To park a swinging arm, an air cylinder pushes this block, with a friction lining on its front, against a grooved drum. Measure from the cylinder's mounting face toward the drum: its axis is 135 mm away, its rim has a radius of 99 mm.

The piston rod has an M10 inside thread and a 20 mm washer on its end. The washer's face stands at 10 mm with the brake off and at 12 mm with it on. The lining's back, 44 mm wide and 22 mm high, must then be 6 mm outside the rim. On the way lies a 25 mm steel plate, starting at the mounting face, with a window 44.2 mm wide and 34 mm high.

The rod pushes with 1.9 kN and must not be bent. The drum drags the lining sideways with 2.9 kN, either way, on average 5.5 mm inside the rim. 120 a year.

With the brake on, the block fills the space from the washer at 12 mm to the lining's back at 135 − 99 − 6 = 30 mm, so it is 18 mm long.

The window has to take the sideways drag, not the rod. At 44 mm wide the block has 0.1 mm on each side. Its flank bears on 13 by 22 mm of the window, 2,900 / 286 = 10 MPa on average. But the drag acts 36 + 5.5 = 41.5 mm from the mounting face, 23 mm beyond the middle of that flank, and so tips the block. The rod's push on the seated lining resists much of this. If the flanks took it all, their ends would bear 6 × 2,900 × 23 / (22 × 13²) = 108 MPa more, 118 MPa in all. Aluminium 6061-T6, which yields at about 240 MPa, stands that, and it mills quickly from bar.

The block must also float on the rod. Its 14.2 mm hole goes round a 13 mm sleeve under the screw's head, so it can shift 0.6 mm before it touches. The web is 5.8 mm thick and the sleeve 6 mm long, so the tightened screw does not clamp it. An 18 mm recess takes the M10 head, which ends 2 mm below the lining.

The model, in CadQuery:

```python
"""Slew shoe. Its back lies on z = 0, 12 mm from the cylinder's mounting face with the brake on; z points to the drum."""

import cadquery as cq

SLEW_DRUM_D = 198
FLOOR_L = 220
BIG_BRAKE = dict(plate=25)
BRAKE_ROD = dict(out=8, washer=2)
SHOE = dict(w=44, h=22, web=5.8, hole=14.2, recess=18)
LINING = dict(back=6)  # outside the drum's rim
SHOE_GAP = 2
SLEW_BRAKE = dict(drum=SLEW_DRUM_D / 2, x=FLOOR_L / 2 + BIG_BRAKE["plate"])


def shoe_centre(brake):
    """From the shoe's back to the drum's axis, with the brake on."""
    return brake["x"] - BRAKE_ROD["out"] - BRAKE_ROD["washer"] - SHOE_GAP


def shoe_length(brake):
    return shoe_centre(brake) - brake["drum"] - LINING["back"]


brake = SLEW_BRAKE

result = (
    cq.Workplane("XY")
    .box(SHOE["w"], SHOE["h"], shoe_length(brake), centered=(True, True, False))
    .faces(">Z")
    .workplane()
    .cboreHole(SHOE["hole"], SHOE["recess"], shoe_length(brake) - SHOE["web"])
)
```
